Power, signals and air reach a machine's lifting beam through a hanging loop of cable carrier. Each end of the loop needs a support that stands out from an upright steel face: one on the moving beam, one on a fixed duct.

- The loop hangs in a vertical plane, 137.5 mm from either face.
- Its end bracket is 78 mm wide along the face and 90 mm deep. It hangs below the support, held by two M5 screws 64 mm apart along the face.
- All cables pass up through the bracket's middle, in a 50 mm opening.
- Loop and cables pull down with up to 100 N. The beam moves at 170 mm/s.
- Nothing may reach more than 220 mm from the face, since the beam's wiring passes there.

The number needed is 40 a year, for use indoors.

A hundred newtons at 137.5 mm is a light load, so a flat plate welded to the face by one end is enough. It is laser cut from 6 mm S235. At the root, 100 × 137.5 / (80 × 6² / 6) gives 29 MPa. A rib would only stand in the cables' way.

The plate is 80 mm wide, just over the bracket's 78 mm. It is 190 mm long: the bracket ends 182.5 mm from the face, and 30 mm of the allowed room stays free.

A 50 mm hole at 137.5 mm continues the bracket's opening, so the cables run straight up. To each side of it, 32 mm from the middle, is a tapped M5 hole. In 6 mm plate the M5 × 8 screws find six threads, so no nuts are needed on the side where the cables spread.

The plate is symmetrical, so one shape serves beam and duct.

CAD program (CadQuery, mm):

```python
"""Carrier lug."""

import cadquery as cq

CARRIER_BRACKETS = {"Wide carrier bracket": (78, 90, 64), "Narrow carrier bracket": (60, 70, 40)}
BEAM = (100, 250, 5)
BEAM_Y = 950
BEAM_BACK = BEAM_Y + BEAM[0] / 2
CARRIER_Y = 1137.5
CARRIER_LUG = (80, 190, 6)
DUCT_PORT_D = 50

w, length, t = CARRIER_LUG
port_y = CARRIER_Y - BEAM_BACK
hole_x = CARRIER_BRACKETS["Wide carrier bracket"][2] / 2

result = (
    cq.Workplane("XY")
    .rect(w, length, centered=(True, False))
    .pushPoints([(0, port_y)])
    .circle(DUCT_PORT_D / 2)
    .pushPoints([(-hole_x, port_y), (hole_x, port_y)])
    .circle(5 / 2)
    .extrude(t)
)
```
